This beam carries a whole 1,012 kg underwater vehicle when it is hoisted. It spans two level 42 mm rails of welded 316, whose axes lie 595 mm to each side of the middle. Measure heights from those axes.

- Under each rail stands an 8 mm upright plate, centred on the rail, to which the beam may also be joined.
- A lifting post straddles the beam's middle. Its eye is 532 mm up and 10 mm aft of the beam's mid-thickness.
- Two thrusters bolt to the beam's face, centred at 280 mm to each side and 45 mm down. Each has four M8 threads, at ±60 mm across and ±18 mm in height.
- A float lies 25 mm above the rail axes at the ends.

The worst hoist pulls 19.9 kN, up to 15° fore or aft. Seawater, and deck handling. Four a year.

Two loads count: bending in the middle and twist at the ends.

One 25 mm plate of 316 does both jobs and gives the thrusters a flat face. Laser cutting needs no tools and cuts the rail saddles in the same pass. The eight 9 mm bolt holes are drilled, since they are too narrow for a clean laser cut through 25 mm.

- **Middle:** 130 mm deep. 19.9 kN × 1.19 m / 4 = 5.9 kN m gives 84 MPa, and flatwise bending adds 56.
- **Ends:** the off-plumb pull acts 0.58 m above mid-depth and 10 mm aft, and twists each end with up to 1.6 kN m. At 95 × 25 mm that is 167 MPa equivalent, or 184 with flatwise bending, against 205. A 20 mm plate would pass 251.

The lower edge rises beyond 380 mm from the middle, where bending fades. Each end is saddled round the rail and butts against the plate below, so it can be welded all round. The top edge stays 10 mm under the float. Two 60 mm holes, 130 mm from the middle, are still to be checked.

The part in build123d (millimetres):

```python
"""Lift beam."""

from functools import cache
from build123d import *

Z = Vector(0, 0, 1)
SIDES = (-1, 1)  # starboard, port
CUT = Mode.SUBTRACT
SUNK_HEAD = 2.24  # ISO 10642: head over shank
SIDE_X = 595  # middle of each side frame
TUBE = (42, 3)
RAIL_Z = 640
LIFT_T = 25
LIFT_Z = (525, 655)
LIFT_END_Z = 560
RAIL_GUSSET_T = 8
CLAMP_BOLTS = (60, 18)
UPRIGHT_CLAMP_Z = 595
WELL_X = 280


def grid(x, y, z=0):
    return [(i * x, j * y, z) for i in SIDES for j in SIDES]


def aim(origin, z=Z, x=None):
    return Plane(origin=origin, x_dir=x, z_dir=z).location


def outline(corners):
    """A polygon; a third number rounds its corner."""
    with BuildSketch() as sketch:
        with BuildLine():
            Polyline(*[c[:2] for c in corners], close=True)
        make_face()
        for x, y, *radius in corners:
            if radius:
                fillet(sketch.vertices().sort_by_distance((x, y, 0))[0], radius[0])
    return sketch.sketch


def both_sides(half):
    return [*half, *[(-x, *rest) for x, *rest in reversed(half)]]


def slab(sketch, start, end, plane=Plane.XY, mode=Mode.ADD):
    extrude(plane.offset(start) * sketch, amount=end - start, dir=plane.z_dir, mode=mode)


def hollow(places, way, steps):
    corners = [(0, steps[0][1]), *steps] + [(0, steps[-1][1])] * (steps[-1][0] > 0)
    cutter = Solid.revolve(Face(Wire.make_polygon([(r, 0, z) for r, z in corners])), 360, Axis.Z)
    add([aim(p, way) * cutter for p in places], mode=CUT)


def drill(places, way, d, depth, blind=False, sink=0):
    """Plain holes; a blind one ends in the drill's point."""
    mouth = [(sink / 2, 0), (d / 2, (sink - d) / 2)] if sink else [(d / 2, 0)]
    hollow(places, way, [*mouth, (d / 2, depth)] + [(0, depth + 0.3 * d)] * blind)


def clear(places, way, m, depth, sunk=False):
    """ISO 273 medium clearance holes."""
    drill(places, way, {3: 3.4, 4: 4.5, 5: 5.5, 6: 6.6, 8: 9, 10: 11, 12: 13.5}[m], depth, sink=SUNK_HEAD * m * sunk)


@cache
def make_lift_beam():
    """Carries the lift post and both vertical thrusters. Each end is welded all round to rail and gusset, with a throat of 5; y = 0 at the rails"""
    low, high, end = (z - RAIL_Z for z in (*LIFT_Z, LIFT_END_Z))
    butt, ear = SIDE_X - RAIL_GUSSET_T / 2, SIDE_X - 12
    with BuildPart() as beam:
        slab(outline(both_sides([(380, low, 30), (butt, end), (butt, 0), (ear, 0), (ear, high)])), 0, LIFT_T)
        drill([(s * SIDE_X, 0, 0) for s in SIDES], Z, TUBE[0], LIFT_T)
        drill([(s * 130, (low + high) / 2, 0) for s in SIDES], Z, 60, LIFT_T)
        clear([(s * WELL_X + x, UPRIGHT_CLAMP_Z - RAIL_Z + y, 0) for s in SIDES for x, y, _ in grid(*CLAMP_BOLTS)], Z, 8, LIFT_T)
    return beam.part


result = make_lift_beam()
```
